Design the carrier for a motor amplifier inside a robot arm. It holds one circuit board and leads the heat of its transistors into the arm's casting.

The board measures 56 x 72 mm and has four holes for M3 on 48 x 64 mm. It stands on 3 mm spacers, and a soft heat pad fills the gap below it. The M3 x 8 screws pass 5 mm of washer, board and spacer first, and must not stick out behind. The casting offers two M4 posts, 82 mm apart, on the board's long centre line. Cables are held by clips that grip the long edges of the carrier; they fit sheet up to 3 mm. The arm moves fast, and the space is closed and dry. 7,500 are needed each year.

Heat decides the material: aluminium sheet, left bare so that it makes good contact at the posts. I make it 3 mm thick. That is the most the cable clips can grip, and it is exactly the thread length that the M3 x 8 screws have left, so they end flush.

The main field is 57 x 73 mm, half a millimetre larger than the board all round. Its long edges stay straight so that a clip can sit anywhere between the two spacers on its side. These are 6 mm across and leave 58 mm free; nearer the corners they would stop the clip's jaw, which reaches 6 mm in. At each end an ear narrows toward the M4 hole and ends 5 mm beyond its centre, which makes the plate 92 mm long overall. The ears start 24 mm wide at the field, so heat flows into them over a broad root.

A flat laser-cut blank with four tapped holes needs no bending. Tumbling takes off the burrs that would cut into cables.

The part in build123d (millimetres):

```python
"""Amplifier plate."""

import math
from build123d import *

CLEAR = {3: 3.4, 4: 4.5, 5: 5.5}
AMP_BOARD, AMP_HOLES, AMP_PLATE, AMP_EARS = (56, 72), (48, 64), 3, 41


def both(points):
    """Each point, and its mirror image across the first axis."""
    return [(u, side * v) for u, v in points for side in ((1, -1) if v else (1,))]


def corners_of(long, wide):
    return both([(-long / 2, wide / 2), (long / 2, wide / 2)])


def spot(plane, u, v, w=0):
    """The same plane with its origin at u, v, w."""
    return Plane(plane.from_local_coords((u, v, w)), x_dir=plane.x_dir, z_dir=plane.z_dir)


def rod(d, z0, z1, at=Plane.XY):
    return Solid.make_cylinder(d / 2, z1 - z0, at.offset(z0))


def profile(corners):
    """A flat face through corners (u, v), or (u, v, radius)."""
    points, rounds, edges = [Vector(c[0], c[1]) for c in corners], [], []
    for k, (c, p) in enumerate(zip(corners, points)):
        back, on = (points[k - 1] - p).normalized(), (points[(k + 1) % len(points)] - p).normalized()
        half = math.radians(back.get_angle(on)) / 2
        rounds.append([p] if len(c) == 2 else [p + back * (c[2] / math.tan(half)), p + (back + on).normalized() * (c[2] / math.sin(half) - c[2]), p + on * (c[2] / math.tan(half))])
    for arc, following in zip(rounds, rounds[1:] + rounds[:1]):
        if len(arc) > 1:
            edges.append(Edge.make_three_point_arc(*arc))
        if (following[0] - arc[-1]).length > 1e-5:
            edges.append(Edge.make_line(arc[-1], following[0]))
    face = Face(Wire(edges))
    return face if face.normal_at().Z > 0 else -face


def through(d, spots, at=Plane.XY, deep=5):
    """Plain holes, and threads at their major diameter, in the part that is being built."""
    add([rod(d, -deep, deep, spot(at, u, v)) for u, v in spots], mode=Mode.SUBTRACT)


def pair(pitch, u=0, v=0):
    return [(u, v + pitch / 2), (u, v - pitch / 2)]


(wide, long), ear = AMP_BOARD, AMP_EARS + 5
half = [(wide / 2 + 0.5, long / 2 + 0.5, 3), (12, long / 2 + 0.5, 3), (4, ear, 3), (-4, ear, 3), (-12, long / 2 + 0.5, 3), (-wide / 2 - 0.5, long / 2 + 0.5, 3)]
with BuildPart() as part:
    extrude(profile(half + [(-u, -v, r) for u, v, r in half]), AMP_PLATE)
    through(3, corners_of(*AMP_HOLES))
    through(CLEAR[4], pair(2 * AMP_EARS))

result = part.part
```
